The starboard side of a cargo drone stands on this frame: two legs and a skid, in one plane that leans 13° outward. Heights are from the floor, and y runs aft from the aircraft's middle. At height 640 the plane is 222 mm from the centre line, and split sockets of 30 mm bore take the legs at y -210 and 58, with an M5 cross bolt 22 mm further down each. In the plane the front leg slopes 13° forward and the rear one 33° aft. Rubber feet hold the skid's axis at height 22. A 16 kg battery cradle, 393 mm long, has its floor at height 138, with upright M5 bolts at y -57 and 23. Cross tubes clamp to the legs at heights 392 in front and 306 behind, each with one tapping screw. A hard landing puts 1.1 kN on a leg. We make 2,000 a year, cannot weld, and bend no tighter than 67 mm.

Without welding, legs and skid are best made from one length. I bend a single 30 x 2 mm tube of 6061, about 2.2 m long. All six bends lie in one plane and have the same 67 mm radius, so one tool makes them all.

At that radius the outer skin stretches by 15 / 67 = 22%, which is more than fully aged metal bears. The tube is therefore solution-treated and quenched, bent while it is still soft, then aged to T6 and drilled.

The middle of the skid rises to height 123, so that the cradle's floor at 138 rests on top of the tube and bolts straight through it. The ends of the skid stay low for the feet.

The skid also ties the legs together. The sloping rear leg pulls on it with 1.1 kN × tan 33° = 0.7 kN, which bends the raised middle, 101 mm higher, by about 71 N m. The cradle bends it the same way. Four legs at 1.1 kN stop the 89 kg drone at 5 g, so the cradle's 16 kg press with 0.8 kN. If the skid takes all of that between its feet, 0.61 m apart, the two bolts add 0.39 kN × 0.27 m = 105 N m. Together that makes some 200 MPa at the bolt holes, and T6 yields at 240. Drop tests must show that the tube bears it.

CAD program (build123d, mm):

```python
"""Right landing frame, drawn in its leaning plane: x runs aft, y up the legs and z to port. The origin is at height 640, level with the aircraft's middle."""

import math
from collections import namedtuple
from build123d import *

LEAD_IN = 0.6
PITCH = {3: 0.5, 4: 0.7, 5: 0.8, 6: 1, 8: 1.25, 10: 1.5}
CLEAR = {3: 3.4, 4: 4.5, 5: 5.5, 6: 6.6, 8: 8.5}
LEG_D, LEG_WALL, LEG_LEAN, LEG_TOP = 30, 2, 13, (222, 640)
LEG_BEND = 67
SKID_Z, ARCH_Z = 22, 123
LEG_Y = {"front": (-210, -357), "rear": (58, 476)}
ARCH_Y, TEE_Z = (-192, -120, 160, 236), {"front": 392, "rear": 306}
SOCKET_AT = 50
SOCKET_BOLT = 28
CRADLE_AT = (386, -17, 138)
CRADLE_BOLT_Y = 40


def tan(degrees):
    return math.tan(math.radians(degrees))


def corners(points, r=0):
    """Each corner of an outline, anticlockwise: its point, radius, and the ways in and out."""
    spots = [(Vector(p[0], p[1]), p[2] if len(p) > 2 else r) for p in points]
    if sum(a.cross(b).Z for (a, _), (b, _) in zip(spots, spots[1:] + spots[:1])) < 0:
        spots.reverse()
    return [(b, radius, (b - a).normalized(), (c - b).normalized()) for (a, _), (b, radius), (c, _) in zip(spots[-1:] + spots, spots, spots[1:] + spots[:1])]


def sketch(points, r=0, z=0):
    """A polygon with rounded corners, at height z."""
    arcs = []
    for p, radius, u, v in corners(points, r):
        half, p = math.radians(u.get_angle(v)) / 2, p + Vector(0, 0, z)
        back = radius * math.tan(half)
        arcs.append((p - u * back, p + (v - u).normalized() * (radius / math.cos(half) - radius), p + v * back) if radius else (p, None, p))
    edges = []
    for (a, m, b), (c, _, _) in zip(arcs, arcs[1:] + arcs[:1]):
        edges += [Edge.make_three_point_arc(a, m, b)] if m is not None else []
        edges += [Edge.make_line(b, c)] if (c - b).length > 1e-6 else []
    return Face(Wire(edges))


def turned(profile, x=0, y=0):
    """A profile of (radius, z) revolved about an upright axis."""
    with BuildPart() as p:
        revolve(Plane.XZ * sketch(profile), Axis.Z)
    return Pos(x, y) * p.part.solid()


def cut(*solids):
    add(list(solids), mode=Mode.SUBTRACT)


def facing(origin, way, x=None):
    return Plane(origin, x_dir=x, z_dir=way).location


UP, DOWN = (0, 0, 1), (0, 0, -1)
Bore = namedtuple("Bore", "kind d depth place")


def bores(kind, d, depth, spots, z=0, way=UP, on=Location()):
    return [Bore(kind, d, depth, on * facing((x, y, z), way)) for x, y in spots]


def drilled(bore):
    """The drill's diameter and the depth to which it runs at full size."""
    if bore.kind == "tap":
        return round(bore.d - PITCH[bore.d], 2), bore.depth + 3 * PITCH[bore.d]
    return bore.d, bore.depth


def drill(holes):
    for hole in holes:
        d, depth = drilled(hole)
        point = d / 2 / tan(59) if hole.kind in ("drill", "ream", "tap") else 0
        steps = [(hole.d / 2, -hole.depth)] + ([(d / 2, -hole.depth), (d / 2, -depth)] if hole.kind == "tap" else [])
        lead = LEAD_IN * (hole.kind == "bore")
        mouth = [(hole.d / 2 + lead + 0.2, 1.5), (hole.d / 2 + lead + 0.2, 0.2), (hole.d / 2, -lead)] if lead else [(hole.d / 2, 1.5)]
        cut(hole.place * turned([(0, 1.5), *mouth, *steps, (0, -depth - point)]))


def leg_plane(side):
    """x runs aft and y up the legs; z looks to port."""
    return facing((side * LEG_TOP[0], 0, LEG_TOP[1]), (1, 0, side * tan(LEG_LEAN)), (0, 1, 0))


def down_the_leg(z):
    return (z - LEG_TOP[1]) / math.cos(math.radians(LEG_LEAN))


def leg_x(z):
    return LEG_TOP[0] + (LEG_TOP[1] - z) * tan(LEG_LEAN)


def leg_station(end, s):
    """A place on a leg's axis, s below its top, in the legs' plane; y runs up the leg."""
    top, foot = LEG_Y[end]
    return Pos(top, 0) * Rot(0, 0, math.degrees(math.atan2(foot - top, -down_the_leg(SKID_Z)))) * Pos(0, -s)


def tee_seat(end, side):
    """The split plane of a cross tube's clamp; z looks inward."""
    top, foot = LEG_Y[end]
    at = leg_plane(side) * leg_station(end, math.hypot(foot - top, down_the_leg(SKID_Z)) * down_the_leg(TEE_Z[end]) / down_the_leg(SKID_Z))
    up, inward = Plane(at).y_dir, Vector(-side, 0, 0)
    z = (inward - up * inward.dot(up)).normalized()
    return facing(at.position, z, up.cross(z))


def landing_path():
    skid, arch = down_the_leg(SKID_Z), down_the_leg(ARCH_Z)
    tops = [tuple(leg_station(end, 4).position)[:2] for end in LEG_Y]
    return [tops[0], (LEG_Y["front"][1], skid), *zip(ARCH_Y, (skid, arch, arch, skid)), (LEG_Y["rear"][1], skid), tops[1]]


def landing_bores(side):
    back, holes = leg_plane(side).inverse(), []
    for end in LEG_Y:
        holes += bores("drill", CLEAR[5], LEG_D + 1, [(0, SOCKET_BOLT)], LEG_D / 2, on=leg_station(end, SOCKET_AT))
        holes += bores("drill", 3.4, 4, [(0, 0)], -LEG_D / 2, DOWN, back * tee_seat(end, side))
    return holes + bores("drill", CLEAR[5], LEG_D + 1, [(side * leg_x(ARCH_Z), CRADLE_AT[1] + s * CRADLE_BOLT_Y) for s in (-1, 1)], ARCH_Z + LEG_D / 2, on=back)


def bent_tube(points, radius, d, wall):
    with BuildPart() as p:
        with BuildLine() as path:
            FilletPolyline(*points, radius=radius)
        with BuildSketch(Plane(path.line @ 0, z_dir=path.line % 0)):
            Circle(d / 2)
            Circle(d / 2 - wall, mode=Mode.SUBTRACT)
        sweep()
    return p.part


side = -1

with BuildPart() as p:
    add(bent_tube(landing_path(), LEG_BEND, LEG_D, LEG_WALL))
    drill(landing_bores(side))

result = p.part
```
